- End stop for a sweeper's side brush, which swings inward at a kerb and is sprung back out. 300 a year.
- Datum: the upright pivot axis; heights are above ground.
- Fixed post: its outer side is 22.5 mm outboard of the axis and runs from 30 to 55 behind it.
- Moving block: 45 mm square, centred on the axis, so its outer side lies in the same plane when the brush is out. An 8 mm plate already covers that side, up to 12 behind the axis.
- Free height: between a spring post ending at 222 and a lug at 300.
- The spring holds it shut with 18 N m. Allow 4 kN at the contact when it snaps back.
- Wet and gritty.

Since both outer sides lie in one plane, a flat plate fixed to the block and lapping over the post stops the swing at exactly the right angle. Nothing needs adjusting.

The plate is 43 mm long. It covers the post's full 25 mm, bridges the gap and laps 10.5 mm onto the block, where it butts against the existing plate and is welded to both. Its height of 58 mm, from 232 to 290, leaves 10 mm to the spring post and to the lug.

In a snap-back, 4 kN acts 20 mm from the block's edge. With 12 mm of S235 that gives 80,000 / (58 × 12² / 6) = 57 MPa. The steady spring load is only 18 / 0.0425 = 420 N. It is a laser-cut rectangle with 3 mm corners.

The model, in CadQuery:

```python
"""Swing rest, drawn lying flat: x runs forward, with the pivot axis at 1080, y is the height above ground and z the thickness."""

import cadquery as cq

OUTRIGGER_X = (-340, 640, 1037.5, 200, 1230)
PLATE = 12
SWING_X = 1080

HANGER_T = 25
CHEEK_X = SWING_X - 12
REST_Z = (232, 290)

x0 = OUTRIGGER_X[2] - HANGER_T / 2

result = (
    cq.Workplane("XY", origin=(x0, REST_Z[0], 0))
    .box(CHEEK_X - x0, REST_Z[1] - REST_Z[0], PLATE, centered=False)
    .edges("|Z")
    .fillet(3)
)
```
